- Closes the lower end of an outrunner's rotating bell and ties it to the shaft.
- Datum: the face that the propeller rests on, z up from there.
- Shaft: knurled collar of 2.035 mm, z 0 to 1.5.
- Flux ring: steel, bore 9.7, outside 10.5, lower end at z 0.6, bonded on.
- Magnets: twelve, 1.8 wide, evenly spaced inside the ring from radius 4.15 outward, standing at z 1.0.
- Fixed parts above: winding ends down to z 1.26 inside radius 3.5; bearing tube, 3.9 across, down to z 1.7.
- The propeller's cup surrounds the bell with a 10.7 mm bore. Its floor, against the cap, is open from radius 1.8 to 5.0 but for three evenly spaced arms, 1.7 wide.
- 40,000 rpm, 3 mN·m; the motor relies on air passing through it.
- Yearly need: 200,000.

Magnets and stator are only 0.15 mm apart, so the ring has to run true to the shaft. I turn the spigot for the ring and ream the shaft's bore on the same stub of 6061 bar, which keeps them concentric.

The disc is 1.0 mm thick and so stays 0.26 mm below the winding. At the centre a 3.4 mm boss rises to 1.5 mm, giving the knurl its full length and leaving 0.2 mm under the bearing tube. The bore is 2.0 mm, a press fit on the collar.

The spigot is 9.66 mm across, with 0.02 mm of glue all round, and a 0.6 mm flange sets the ring's height. Twelve pockets, 1.85 wide and 0.4 deep, are milled into the raised rim. The teeth between them space the magnets, which would otherwise jump together while the glue sets.

Three curved windows, 2 mm wide, let air into the winding. The arms between them are still 1.4 mm wide.

The model, in FreeCAD:

```python
"""Bell cap. The face that the propeller rests on, z 0 in the brief, lies at z -8.7 here; up is the same."""

import math
import FreeCAD as App
import Part
from FreeCAD import Vector

STATOR_D = 8
POLES = 12
GLUE = 0.04
BELL_D = 10.5
BELL_BORE = 9.7
RING_END = -8.1
AIR_GAP = 0.15
MAGNET_W = 1.8
CAP_TOP, CAP_END, CAP_BOSS, CAP_BOSS_TOP, CAP_BORE = -7.7, -8.7, 3.4, -7.2, 2
CAP_WINDOW_R, CAP_WINDOW_W, CAP_WINDOW_ARC = 3.1, 2, 54
COMB_H, COMB_PLAY = 0.4, 0.05  # the cap's teeth, which space the magnets

ORIGIN, Z = Vector(0, 0, 0), Vector(0, 0, 1)


def polar(radius, degrees, centre=Vector(0, 0, CAP_END)):
    return centre + Vector(radius * math.cos(math.radians(degrees)), radius * math.sin(math.radians(degrees)), 0)


spigot, comb = (BELL_BORE - GLUE) / 2, STATOR_D / 2 + AIR_GAP
profile = [(CAP_BORE / 2, CAP_END), (BELL_D / 2, CAP_END), (BELL_D / 2, RING_END), (spigot, RING_END), (spigot, CAP_TOP + COMB_H), (comb, CAP_TOP + COMB_H),
           (comb, CAP_TOP), (CAP_BOSS / 2, CAP_TOP), (CAP_BOSS / 2, CAP_BOSS_TOP), (CAP_BORE / 2, CAP_BOSS_TOP)]
points = [Vector(x, 0, z) for x, z in profile]
cap = Part.Face(Part.makePolygon(points + points[:1])).revolve(ORIGIN, Z, 360)

# A pocket for each magnet
pocket_w = MAGNET_W + COMB_PLAY
pocket = Part.makeBox(2, pocket_w, COMB_H, Vector(spigot - 1, -pocket_w / 2, CAP_TOP))
cap = cap.cut([pocket.rotated(ORIGIN, Z, k * 360 / POLES) for k in range(POLES)])

# Three arc-shaped windows with round ends
start, middle, end = (60 + k * CAP_WINDOW_ARC / 2 for k in (-1, 0, 1))
end_r = CAP_WINDOW_W / 2
inner, outer = CAP_WINDOW_R - end_r, CAP_WINDOW_R + end_r
outline = Part.Wire([
    Part.Arc(polar(outer, start), polar(outer, middle), polar(outer, end)).toShape(),
    Part.Arc(polar(outer, end), polar(end_r, end + 90, polar(CAP_WINDOW_R, end)), polar(inner, end)).toShape(),
    Part.Arc(polar(inner, end), polar(inner, middle), polar(inner, start)).toShape(),
    Part.Arc(polar(inner, start), polar(end_r, start - 90, polar(CAP_WINDOW_R, start)), polar(outer, start)).toShape(),
])
window = Part.Face(outline).extrude(Vector(0, 0, CAP_TOP - CAP_END))
cap = cap.cut([window.rotated(ORIGIN, Z, k * 120) for k in range(3)])

result = cap.removeSplitter()
Part.show(result)
```
